A robot's wheel has to be carried well outboard of its gearmotor, and this part joins the two; 1,200 a year. Measure from the gearhead's face. A fixed plate covers the first 3.04 mm. The 6 mm shaft ends at 20 mm, with a 0.8 mm chamfer and, over its last 14 mm, a flat that leaves 5.5 mm.

The wheel has a 12 mm hexagon socket, 7 mm deep, whose floor is at 70.7 mm. An M4 x 12 screw comes through that floor from outside and reaches 7.9 mm past it. Spokes inside the wheel leave a 28 mm opening at 26 mm, narrowing to 16 mm at 64 mm. The shaft gives up to 1.0 N m both ways. At worst the tyre takes 32 N upward and 26 N sideways at a radius of 65 mm, its middle at 54.2 mm. Users change wheels and motors with hex keys.

Round, slender and needed in small lots: that points to turning from 6061-T6 bar, with the hexagon milled afterwards. The hub is 66.5 mm long.

The 6 mm bore is reamed and has a flat floor 15.8 mm deep. Pushed home on the shaft's end, the hub stops 1.2 mm short of the fixed plate without any gauge. The reamed size ends 0.5 mm before the floor, where the shaft's chamfer clears the step.

Two M4 set screws bear on the flat, in a 17 mm collar that gives them 5.5 mm of thread. Beyond it a 14 mm shank passes the spokes; the worst wheel load bends it with about 2,670 / 269 = 10 MPa. The hexagon is 8 mm long for a 7 mm socket, so the hub's end seats on the socket's floor when the wheel screw pulls. The M4 thread is 10 mm deep, more than the screw uses.

CAD program (FreeCAD, mm):

```python
"""Hub. z = 0 is the end toward the motor; the set screws lie along +x."""

import math
import FreeCAD as App
import Part
from FreeCAD import Vector

WHEEL_X = 167  # half the track
M4 = 4
M4_DRILL = 3.3
PLATE = 3.04  # stock sheet
SIDE_X = 114.3
SIDE_IN = SIDE_X - PLATE / 2
SHAFT_D = 6
SHAFT_L = 20
DISH_Z = 19
WEB_T = 2.5
HEX_AF = 12
HUB_L, HUB_D, COLLAR_L, SHANK_D, HUB_HEX_L, HUB_EDGE = 66.5, 17, 18, 14, 8, 0.5
HUB_X = WHEEL_X + DISH_Z - WEB_T - HUB_L
HUB_BORE_L = SIDE_IN + SHAFT_L - HUB_X  # the shaft's end seats on the bore's flat floor, which keeps the hub 1.2 off the side plate
BORE_DRILL, REAMER_SHORT, SET_SCREW_Z = 5.8, 0.5, (4.5, 10.5)
HUB_THREAD_L, HUB_DRILL_L = 10, 14

top_edge = (SHANK_D - HEX_AF) / 2 + 0.3
section = [
    (0, HUB_BORE_L),
    (BORE_DRILL / 2, HUB_BORE_L),
    (BORE_DRILL / 2, HUB_BORE_L - REAMER_SHORT),
    (SHAFT_D / 2, HUB_BORE_L - REAMER_SHORT),  # 6 H7 for the gearhead's shaft
    (SHAFT_D / 2, HUB_EDGE),
    (SHAFT_D / 2 + HUB_EDGE, 0),
    (HUB_D / 2 - HUB_EDGE, 0),
    (HUB_D / 2, HUB_EDGE),
    (HUB_D / 2, COLLAR_L),
    (SHANK_D / 2, COLLAR_L + (HUB_D - SHANK_D) / 2),
    (SHANK_D / 2, HUB_L - top_edge),
    (SHANK_D / 2 - top_edge, HUB_L),
    (M4 / 2, HUB_L),  # M4 for the wheel screw
    (M4 / 2, HUB_L - HUB_THREAD_L),
    (M4_DRILL / 2, HUB_L - HUB_THREAD_L),
    (M4_DRILL / 2, HUB_L - HUB_DRILL_L),
    (0, HUB_L - HUB_DRILL_L - M4_DRILL / 2 / math.tan(math.radians(59))),  # the drill's 118 degree point
]
profile = Part.makePolygon([Vector(x, 0, z) for x, z in section + section[:1]])
hub = Part.Face(profile).revolve(Vector(0, 0, 0), Vector(0, 0, 1), 360)

hex_r = HEX_AF / 2 / math.cos(math.radians(30))
hex_z = HUB_L - HUB_HEX_L
corners = [
    Vector(hex_r * math.cos(math.radians(a)), hex_r * math.sin(math.radians(a)), hex_z)
    for a in range(0, 360, 60)
]
hexagon = Part.Face(Part.makePolygon(corners + corners[:1])).extrude(Vector(0, 0, HUB_HEX_L))
hub = hub.cut(Part.makeCylinder(HUB_D / 2, HUB_HEX_L, Vector(0, 0, hex_z)).cut(hexagon))

for z in SET_SCREW_Z:
    hub = hub.cut(Part.makeCylinder(M4 / 2, HUB_D, Vector(0, 0, z), Vector(1, 0, 0)))  # M4 for two set screws, both on the shaft's flat

result = hub.removeSplitter()
Part.show(result)
```
